- Connects one face of a surge element to a solder joint that melts when the element overheats, so heat must reach the joint quickly.
- Datum: centre of the cartridge's underside; z up, x across.
- Element: soldered face at x 2.2, centred on y 0, z 18.7. Either a 34 mm square or a disc with a 19 mm metal face.
- A plastic web from x 0.4 to 1.6 lies in front of the face. The connection passes it through a sealing slit centred at y 13.3, z 27.7, and resin fills the space behind.
- Solder joint: 4 long by 5 high, on a face at y 13, from x −7 to −3, centred at z 27.7. A sprung lever pulls it towards −y with 6.5 N all its life.
- 40 kA 8/20 µs surge, about 20,000 A²s.
- 200,000 a year.

Heat and current take the same way here, so the electrode is copper, 0.6 mm thick, from a progressive die and tinned for soldering.

A plate of 23 × 25 mm with 2 mm corners covers the disc's metal face and half of the square one, and collects heat over that area. At 0.6 mm it just fills the gap between element and web. From the top of its +y edge a tab 7 mm wide turns through 90° with a 0.6 mm inner radius, passes the web and ends at x −7. Its flat side lies at y 13 and takes the 5 mm high joint with 1 mm to spare above and below.

The spring bends the tab where it leaves the web: 6.5 × 5.4 / (7 × 0.6² / 6) = 84 MPa. Annealed copper could give way slowly, so the strip should be half-hard. A surge warms the 4.2 mm² section by about 6 K, far too little to melt the joint by itself.

CAD program (CadQuery, mm):

```python
"""Front electrode."""

import cadquery as cq

SKIN = 1.2
CARRIER_H = 37.4
WEB_X = 0.4
ELEMENT_Z = CARRIER_H / 2
PLATE_W, PLATE_H, PLATE_R, PLATE_T, TAB_W, TAB_X, TAB_Y = 23, 25, 2, 0.6, 7, -7, 13
ELEMENT_X = WEB_X + SKIN + PLATE_T
STRIP_Z = ELEMENT_Z + (PLATE_H - TAB_W) / 2

inner_x = ELEMENT_X - PLATE_T
outer_y = TAB_Y + PLATE_T

strip = (
    cq.Workplane("XY", origin=(0, 0, STRIP_Z))
    .polyline([
        (inner_x, 0),
        (ELEMENT_X, 0),
        (ELEMENT_X, outer_y),
        (TAB_X, outer_y),
        (TAB_X, TAB_Y),
        (inner_x, TAB_Y),
    ])
    .close()
    .extrude(TAB_W / 2, both=True)
    .edges(cq.selectors.NearestToPointSelector((ELEMENT_X, outer_y, STRIP_Z)))
    .fillet(2 * PLATE_T)
    .edges(cq.selectors.NearestToPointSelector((inner_x, TAB_Y, STRIP_Z)))
    .fillet(PLATE_T)
)

plate = (
    cq.Workplane("YZ", origin=(inner_x, 0, ELEMENT_Z))
    .rect(PLATE_W, PLATE_H)
    .extrude(PLATE_T)
    .edges("|X")
    .fillet(PLATE_R)
)

result = plate.union(strip)
```
